- Free-rolling wheel in the foot of a small dancing toy. Two sit in each foot, mirrored about its middle; 800,000 a year.
- Datum: the foot's middle plane on the wheel axle.
- Axle: a plain steel pin, 2 mm.
- The floor is 11 mm below the axle.
- A fixed 5 mm boss round the axle ends 16.8 mm from the middle plane. The foot's opening ends at 19 mm.
- Nothing else in the foot holds the wheel sideways; between the two bosses there is only the axle and the other wheel.
- Load: a quarter of a 316 g toy, 0.8 N. It rolls about 28 mm out and back every five seconds on smooth floors.

With nothing but the axle between the two wheels, each has to keep the other in place. I give the 3 mm wide rim a drum that reaches to 0.05 mm short of the middle plane, where it meets its twin. No spacer is needed.

Acetal runs on the steel pin without grease, and at 0.8 N wear is slight. The bore starts at 2.2 mm and opens toward the middle with the draft.

The outer face is dished by 2 mm. The foot's boss stands in the dish and stops the hub with 0.2 mm of play, while the rim sits further out and widens the stance.

The drum is cored from its inner end. That leaves a wall of 1.1 to 1.7 mm, a 1.5 mm web and a slim hub along the axle. Forty-eight small notches form the tread.

The model, in CadQuery:

```python
"""Heel wheel."""

import math
import cadquery as cq

DRAFT, BOSS_DRAFT = 1, 0.6
WHEEL_D, WHEEL_W, WHEEL_Y, WHEEL_DISH, WHEEL_TREADS = 22, 3, 18.6, 2, 48
AXLE_D = 2


def post(d, z0, z1, draft):
    length = abs(z1 - z0)
    end_r = d / 2 - length * math.tan(math.radians(draft))
    direction = cq.Vector(0, 0, 1 if z1 > z0 else -1)
    return cq.Workplane(obj=cq.Solid.makeCone(d / 2, end_r, length, cq.Vector(0, 0, z0), direction))


def make_heel_wheel():
    """A treaded rim, and a drum that meets its twin in the middle of the heel.
    Z runs along the axle from the rim's outer face (z = 0) inward; the foot's middle plane is at z = WHEEL_Y."""
    r = WHEEL_D / 2
    wheel = (
        cq.Workplane("XY")
        .circle(r)
        .extrude(WHEEL_W)
        .polarArray(r + 0.1, 180 / WHEEL_TREADS, 360, WHEEL_TREADS)
        .polygon(4, 0.6 * math.sqrt(2))
        .cutBlind(WHEEL_W)
    )
    hollow = post(WHEEL_D - 5.4, WHEEL_Y, WHEEL_DISH + 1.5, DRAFT).cut(post(4.8, WHEEL_Y + 1, 0, -DRAFT))
    return (
        wheel.union(post(WHEEL_D - 2.6, WHEEL_W, WHEEL_Y - 0.05, DRAFT))
        .cut(hollow)
        .cut(post(WHEEL_D - 5, -1, WHEEL_DISH, 5))
        .cut(post(AXLE_D + 0.15, 0, WHEEL_Y + 1, -BOSS_DRAFT))
    )


result = make_heel_wheel()
```
